- Carries fog liquid from a pump box to a jet on a hot exhaust pipe: about 12.5 l/h.
- Datum: the nose of the box's nipple; x right, y back, z up. The nipple points forward (-y).
- The jet's top is at (15.8, -205, 33.3). The line must arrive there along (-0.20, -0.87, -0.46).
- Both ends take M8 x 1 union nuts for 4 mm tube. Each nut is 10 mm long and must slide back 7 mm to come off.
- As the exhaust heats up, the jet moves up to 2 mm sideways.
- Hot surroundings, vibration, oily and corrosive liquids. It is taken off for cleaning.
- 200 a year.

Next to an exhaust a hose would cook, so this is stainless tube, 4 x 0.5 mm. Its 3 mm bore passes 12.5 l/h at 0.5 m/s.

The line leaves the nipple straight, runs almost directly to a point above the jet, and turns down into it: two bends, of about 16° and 46°, and some 214 mm of tube. Each end has a leg of 22 mm to the bend's corner. After the bends that leaves at least 16 mm straight, enough to slide a nut back off its thread.

The bend radius is 12 mm, three times the tube's diameter, which bends without flattening much. Both bends have the same radius, so one die does.

The long middle also takes up the jet's movement. With both ends held, 2 mm over 205 mm bends the tube to about 6 x 193,000 x 2 x 2 / 205² = 110 MPa, which stainless stands.

Each end is flared at 37° to 6 mm across. With plain ends the union nuts would have nothing to draw onto nipple and jet, and liquid would escape beside the hot exhaust. The flare still passes the nut's M8 x 1 thread, which is 6.9 mm inside. The nuts go on first, then the ends are flared, and the tube is bent last: pushed up to its flare, a nut covers only 4 mm of the straight and leaves 12 mm for the bender to grip.

On flat seats the flares would bear only at their rims, and leak. So the designers of nipple and jet are asked for a 74° cone on each nose, 5.2 mm across at its foot and 1.2 mm high. Its foot lies 0.3 mm below the present face, so that the flare meets the cone and not the flat round it. The nuts need a 74° seat inside, at least 6 mm across.

The part in CadQuery (millimetres):

```python
"""Upper dosing line."""

import math
import cadquery as cq

LOWER_RAIL_Z = 149
RAIL_CLAMP_TOP = 13
FOGGER_Z = LOWER_RAIL_Z + RAIL_CLAMP_TOP
BOX_L = 298
BOX_Y = 62
BOX_T = 0.8
DOSING_PORTS = [(44, 86), (3, 58)]
ENGINE_AT = (177, 30, 212)
RESONATOR_D = 18
PIPE_IN = 6
PIPE_L = 314
ELBOW_R = 57
PIPE_RISE = 23
JETS = (40, 78)
JET_LEAN = 60
JET_BOSS = (11, 8)
JET_STEM = (8, 8)
JET_HEX = (10, 4)
UNION_THREAD = (8, 1, 7)
LINE_D = 4
LINE_WALL = 0.5
LINE_BEND = 12
LINE_END = 22
FLARE_D = 6
FLARE_LEAN = 37
FRONT = (0, -1, 0)


def aim(at, way):
    """The place at a point whose z points that way."""
    return cq.Plane(origin=at, normal=way).location


def polar(radius, angle):
    return radius * math.cos(math.radians(angle)), radius * math.sin(math.radians(angle))


def spot(place, z=0.0):
    """Where a point of a placed piece lies."""
    return cq.Vector((place * cq.Location((0, 0, z))).toTuple()[0])


JET_WAY = (*polar(1, JET_LEAN), 0)
JET_UNION_Z = JET_STEM[1] + JET_HEX[1]
JET_TOP = JET_UNION_Z + UNION_THREAD[2]


def dosing_run(i):
    """The corners of a dosing line, from the nose of its nipple to the top of its jet."""
    nose, jet = spot(NIPPLES[i], z=NIPPLE_NOSE), DOSING_JETS[1 - i]
    return [
        cq.Vector(0, 0, 0),
        cq.Vector(FRONT) * LINE_END,
        *[spot(jet, z=z) - nose for z in (JET_TOP + LINE_END, JET_TOP)],
    ]


NIPPLE_NOSE = 4 + UNION_THREAD[2]
BOX = cq.Location((0, BOX_Y, FOGGER_Z))
BOX_END = BOX * cq.Location((0, -BOX_L / 2, 0), (90, 0, 0))
NIPPLES = [BOX_END * cq.Location((x, z, BOX_T)) for x, z in DOSING_PORTS]
ENGINE = cq.Location(ENGINE_AT, (-90, 0, 0))
ROUND_ELBOW = cq.Location((ELBOW_R, 0, ELBOW_R), (0, 90, 0))
FIRST_ELBOW = (
    ENGINE
    * cq.Location((0, 0, PIPE_IN - PIPE_L), (180, 0, 0))
    * cq.Location((0, 0, 0), (0, 0, 180 - PIPE_RISE))
)
CROSS_PIPE = FIRST_ELBOW * ROUND_ELBOW * cq.Location((0, 0, 0), (0, 0, -90))
JET_BOSSES = [CROSS_PIPE * aim((0, 0, z), JET_WAY) * cq.Location((0, 0, RESONATOR_D / 2)) for z in JETS]
DOSING_JETS = [place * cq.Location((0, 0, JET_BOSS[1])) for place in JET_BOSSES]
i = 0
corners = dosing_run(i)
FLARES = [aim(end, bend - end) for end, bend in ((corners[0], corners[1]), (corners[3], corners[2]))]
lean = math.radians(FLARE_LEAN)
OUTSIDE = (LINE_D / 2, FLARE_D / 2)
BORE = (LINE_D / 2 - LINE_WALL, FLARE_D / 2 - LINE_WALL / math.cos(lean))

run = cq.Wire.makePolygon(corners).fillet(LINE_BEND)


def flared_rod(r, mouth):
    """A round rod along the run, widening to a mouth at both ends."""
    rod = cq.Workplane("XZ").circle(r).sweep(run)
    for flare in FLARES:  # the union nuts draw these onto nipple and jet
        cone = cq.Solid.makeCone(mouth, r, (mouth - r) / math.tan(lean))
        rod = rod.union(cq.Workplane(obj=cone.moved(flare)))
    return rod


result = flared_rod(*OUTSIDE).cut(flared_rod(*BORE))
```
